Design the pulley by which a mower's engine drives its alternator. The engine runs at 2,800 rpm and the alternator needs 3,500. The alternator's pulley has a pitch diameter of 80 mm, and the belt is a single V-belt of section A.

Your part sits on a 25 mm crankshaft with a key 8 mm wide that stands 3 mm out of the shaft. A 30 mm shoulder is above it and the blade's hub, 44 mm across, below. There are 20 mm between the two. The key has round ends and starts 4.5 mm below the shoulder, so its straight flanks cover only the lower 11.5 mm of that gap. One bolt clamps this stack with about 25 kN.

The alternator takes about 1.25 kW at full output. The blade's torque goes past your part through the key. The space is dusty and sometimes wet. 400 a year.

The speeds fix the ratio: 80 × 3,500 / 2,800 gives a pitch diameter of 100 mm. An A-section belt then needs a 34° groove, 13 mm wide at the rim and 12 mm deep here, in a disc 106.6 mm across.

The torque is only 1,250 / 293 = 4.3 N m, so the pulley can be aluminium, 6061-T6, turned from bar and broached. The key's flank sees about 10 MPa.

The clamp load matters more. The shoulder bears on a ring between the chamfered bore and 30 mm, about 160 mm² after the keyway. That makes 25,000 / 160 = 156 MPa, under the alloy's 275.

The disc is 20 mm thick and fills the gap, so the stack clamps it without a setscrew or a boss. The keyway reaches 3.3 mm beyond the bore and clears the key's top by 0.3 mm.

The part in CadQuery (millimetres):

```python
"""Engine pulley."""

import math
import cadquery as cq

SHAFT_D = 25
KEY_W = 8
KEYWAY = 3.3
ENGINE_PULLEY_D = 100
PULLEY_W = 20
BELT_W = 13
BELT_OVER = 3.3
BELT_ANGLE = 34
GROOVE_DEPTH = 12


def keyway(bore, width, depth):
    """Section of a hub's keyway, toward +x."""
    return cq.Workplane("XY").rect(bore / 2 + depth, width, centered=(False, True))


GROOVE_FLOOR = BELT_W / 2 - GROOVE_DEPTH * math.tan(math.radians(BELT_ANGLE / 2))  # half its width


def pulley(pitch_d):
    """For one A-section belt"""
    rim, face = pitch_d / 2 + BELT_OVER, PULLEY_W / 2
    half = [(rim - GROOVE_DEPTH, GROOVE_FLOOR), (rim, BELT_W / 2), (rim, face - 0.5), (rim - 0.5, face), (0, face)]
    return (
        cq.Workplane("XZ")
        .polyline(half + [(r, -z) for r, z in half[::-1]])
        .close()
        .revolve(360, (0, 0), (0, 1))
    )


hub = pulley(ENGINE_PULLEY_D)
bore = SHAFT_D
length = PULLEY_W
key_w = KEY_W
key_depth = KEYWAY

result = (
    hub
    .cut(cq.Workplane("XY").circle(bore / 2).extrude(length, both=True))
    .edges(cq.selectors.RadiusNthSelector(0))
    .chamfer(0.5)
    .cut(keyway(bore, key_w, key_depth).extrude(length, both=True))
)
```
